Inside a robot's base, cable loops press outward and rub along the as-cast wall of a round trough as the robot swings ±170°. Give that wall a surface that spares the cable jackets. Datum: the swing axis and the trough's floor, with 0° at the front. The wall is upright at 140 mm radius. An 8 mm fillet joins it to the floor, and its machined rim is 144 mm up. At the back the wall opens into a connector box, from about 137° on each side. The opening reaches at most 114 mm above the floor; over it the wall runs on to the rim, and the upper runs of the loops swing past it. The loops need all the radial room they can get. The piece goes in from above before the robot's head is fitted, and stays in for the life of the base. We build 400 robots a year, with one in each.

Every millimetre on the wall is taken from the cables, so I use 1 mm PET sheet and bond it on. It is cut flat by laser, about 872 × 133 mm with its tongue, then bent warm over a drum to 140 mm outer radius. Sprung in cold, it would pull at the glue for years; formed, it lies against the wall without force.

The lower edge is 9 mm above the floor, just clear of the 8 mm fillet. The upper edge is 142 mm up, 2 mm below the rim, so nothing stands proud of the machined face. At full height the arc is 264°. Its ends stop at ±132°, about 12 mm short of the box opening, so they are backed by iron over their whole height.

If the liner were no more than that, 96° of the wall would stay bare over the box opening. There the upper runs of the loops would rub on cast iron, and they would drag across the liner's ends and could lift them. So a tongue 26 mm high and about 229 mm long runs on from one end, from 116 to 142 mm above the floor. That is 2 mm clear of the opening. A loose strip would do the same, but with two joints for the cables to cross; the tongue has one.

The tongue stops 2° short of the other end, which is a gap of 5 mm. It lets the liner fit a trough cast up to 1.5 mm too small across, and the cables are stiff enough to span it without touching the iron. To go in, the tongue's tip is lapped 30 mm inside the other end. The ring is then over 5 mm clear of the wall all round, and doesn't wipe off the glue on its way down. Let go, it opens against the wall.

The model, in build123d:

```python
"""Wall liner. Here y is up, and y = 0 lies 20 mm below the trough's floor. The swing axis is at x = 0, z = 140, and the arc starts with one end of the liner at x = 0, z = 0."""

import math
from build123d import *

Y = Vector(0, 1, 0)


def oblong(x0, x1, y0, y1, radius=0):
    return [(x0, y0, radius), (x1, y0, radius), (x1, y1, radius), (x0, y1, radius)]


TROUGH_RADIUS = 140
LINER_THICK = 1
WALL_LINER = (29, 162)
WALL_LINER_ARC = 264
# A tongue runs on over the box opening: its lower edge, and where it ends, 2 degrees short of the liner's start
TONGUE_LOW = 136
TONGUE_END = 358


def outline(corners, plane=Plane.XY):
    """A sketch through corners (x, y), each rounded if it has a radius as well."""
    points, runs = [Vector(c[0], c[1]) for c in corners], []
    for k, (corner, point) in enumerate(zip(corners, points)):
        back, onward = (points[k - 1] - point).normalized(), (points[(k + 1) % len(points)] - point).normalized()
        if corner[2:] and corner[2]:
            half = math.acos(back.dot(onward)) / 2
            reach, sag = corner[2] / math.tan(half), corner[2] / math.sin(half) - corner[2]
            runs.append([point + back * reach, point + (back + onward).normalized() * sag, point + onward * reach])
        else:
            runs.append([point])
    edges = []
    for run, after in zip(runs, runs[1:] + runs[:1]):
        edges += [Edge.make_three_point_arc(*run)] if run[1:] else []
        edges.append(Edge.make_line(run[-1], after[0]))
    return plane * Face(Wire(edges))


with BuildPart() as liner:
    revolve(outline(oblong(*WALL_LINER, 0, LINER_THICK), Plane.YZ), Axis((0, 0, TROUGH_RADIUS), -Y), TONGUE_END)
    # Under the tongue the box opening stays free
    revolve(outline(oblong(WALL_LINER[0] - 1, TONGUE_LOW, -1, LINER_THICK + 1), Plane.YZ), Axis((0, 0, TROUGH_RADIUS), Y), 360 - WALL_LINER_ARC, mode=Mode.SUBTRACT)

result = liner.part
```
